Under a spraying drone's floor, liquid from a lift-out tank must reach four pump hoses. Datum: the tank valve's axis at the floor's underside; x across, y forward, z up, mm.
- The valve is a 20 mm spigot that comes down as the tank seats. Its nose stops at z = 24. It carries a 16 × 2.5 O-ring at z = 34.3, in a groove 16.4 mm across, and opens when its poppet, which shuts level with the nose in a 7 mm bore, is lifted by 5 mm.
- The floor has a 30 mm hole round the axis.
- Hoses of 6.4 mm bore end upward at z = -16, y = 0, x = -99.2, -45.2, 8.8 and 62.8.
- Two rubber mounts at (-72, -13) and (26, -13), their lower faces at z = -1.5, take 3.5 mm tapping screws. They let the part follow the tank by about 1 mm.
- Flow: 1.8 L/min a hose, of pesticide or powder in suspension.
- 4,000 a year, without leaks.

One moulding replaces a string of fittings, and each joint saved is a leak saved. Polypropylene stands the chemicals and can be welded.

A 14 mm rail runs across under the floor. Cores pull out of both ends, so its bore tapers from 10 mm there to 8 or 9 mm at the socket, and the ends stay open for welded plugs. The longer side carries 3.6 L/min for two hoses, at no more than about 1.2 m/s. Four barbs point down, 7.8 mm at their widest for the 6.4 mm hoses.

The socket rises through the floor to z = 42. At the O-ring its bore is 20.4 mm, which squeezes the cord by a fifth. A flared mouth catches the valve, and the floating mounts take up the rest. In the socket stands a finned pin whose tip is at z = 29, so seating the tank lifts the poppet by the 5 mm it needs. Two bosses take the mounts' screws.

The model, in CadQuery:

```python
"""Manifold, z up. The brief's datum lies at (0, RAIL_Y, BELLY) here, which is (0, 71.5, -42)."""

import math
import cadquery as cq


def cos(angle):
    return math.cos(math.radians(angle))


def tan(angle):
    return math.tan(math.radians(angle))


UP = (0, 0, 1)
DOWN = (0, 0, -1)
TUBE_D = 9.6
FLOOR = -40
PLATE = 2
FLOAT_LIP = 1.5
BELLY = FLOOR - PLATE
OUTLET_Z = 30
VALVE_D = 20
VALVE_L = 48
VALVE_LIFT = 5
PUMP_X = (-81, -27, 27, 81)
PUMP_Y = 71
TRACK = 23
TUBE_Z = 15
LEG, JOG_R, JOG = TRACK - TUBE_D / 2, 17, 55
RAIL_Y, RAIL_Z, RAIL_D, RAIL_BORE, RAIL_ENDS = PUMP_Y + TUBE_Z - 2 * JOG_R * (1 - cos(JOG)), -50, 14, 10, (-110, 74)
RAIL_SCREWS = [(-72, RAIL_Y - 13), (26, RAIL_Y - 13)]
INLET_L, INLET_D, BARB_D, BARB_L = 19, 6.8, 7.8, 4  # barbs for 1/4 inch hose


def outline(width, height, r=0):
    """A sketch of the rectangle, its corners rounded."""
    sketch = cq.Sketch().rect(width, height)
    return sketch.vertices().fillet(r) if r > 0 else sketch


def slab(x0, x1, y0, y1, z0, z1, draft, r=0):
    """The rectangle extruded from z0 to z1, narrowing by the draft."""
    width, height = x1 - x0, y1 - y0
    by = 2 * abs(z1 - z0) * tan(draft)
    foot = outline(width, height, r)
    top = outline(width - by, height - by, r).moved(cq.Location((0, 0, z1 - z0)))
    return (
        cq.Workplane("XY", origin=((x0 + x1) / 2, (y0 + y1) / 2, z0))
        .placeSketch(foot, top)
        .loft(ruled=True)
    )


def peg(at, d, length, way=UP, draft=0):
    """A round boss, pin or hole that starts at its full diameter."""
    at, way = cq.Vector(*at), cq.Vector(*way)
    if draft:
        solid = cq.Solid.makeCone(d / 2, d / 2 - length * tan(draft), length, at, way)
    else:
        solid = cq.Solid.makeCylinder(d / 2, length, at, way)
    return cq.Workplane(obj=solid)


INLETS = [x - LEG for x in PUMP_X]

(x0, x1), at = RAIL_ENDS, (0, RAIL_Y, RAIL_Z)
p = (
    peg((x0, RAIL_Y, RAIL_Z), RAIL_D, x1 - x0, (1, 0, 0))
    .union(peg(at, VALVE_D + 5.6, -RAIL_Z, draft=0.55))
    .union(peg(at, VALVE_D + 5.6, 8, DOWN, 3))
)
for x in INLETS:
    p = p.union(peg((x, RAIL_Y, RAIL_Z), INLET_D, INLET_L - BARB_L, DOWN, 0.6))
    p = p.union(peg((x, RAIL_Y, RAIL_Z - INLET_L + BARB_L), BARB_D, BARB_L, DOWN, 12))

for x, y in RAIL_SCREWS:
    p = (
        p.union(peg((x, y, RAIL_Z), 7.6, BELLY - FLOAT_LIP - RAIL_Z, draft=1))
        .union(slab(x - 4.5, x + 4.5, y - 4.5, RAIL_Y - 3, RAIL_Z, RAIL_Z - 2.5, 2, 2))
        .cut(peg((x, y, BELLY), 2.8, 11, DOWN))
    )

for x in RAIL_ENDS:
    p = p.cut(peg((x, RAIL_Y, RAIL_Z), RAIL_BORE, abs(x) - 8, (-x, 0, 0), 0.55))
p = p.cut(peg((0, RAIL_Y, 0), VALVE_D + 0.55, 5.5 - RAIL_Z, DOWN, 0.55))
p = p.cut(peg((0, RAIL_Y, 0), VALVE_D + 2, 3, DOWN, 20))
for x in INLETS:
    p = p.cut(peg((x, RAIL_Y, RAIL_Z), 4, 20, DOWN, -0.55))

nose = OUTLET_Z - VALVE_L  # a finned pin lifts the valve's poppet as the tank seats
for u, v in ((5, 1.1), (1.1, 5)):
    p = p.union(slab(-u, u, RAIL_Y - v, RAIL_Y + v, RAIL_Z - 6, nose - 4, 0.55))
p = p.union(peg((0, RAIL_Y, RAIL_Z - 6), 4.4, nose + VALVE_LIFT - RAIL_Z + 6, draft=0.55))

result = p
```
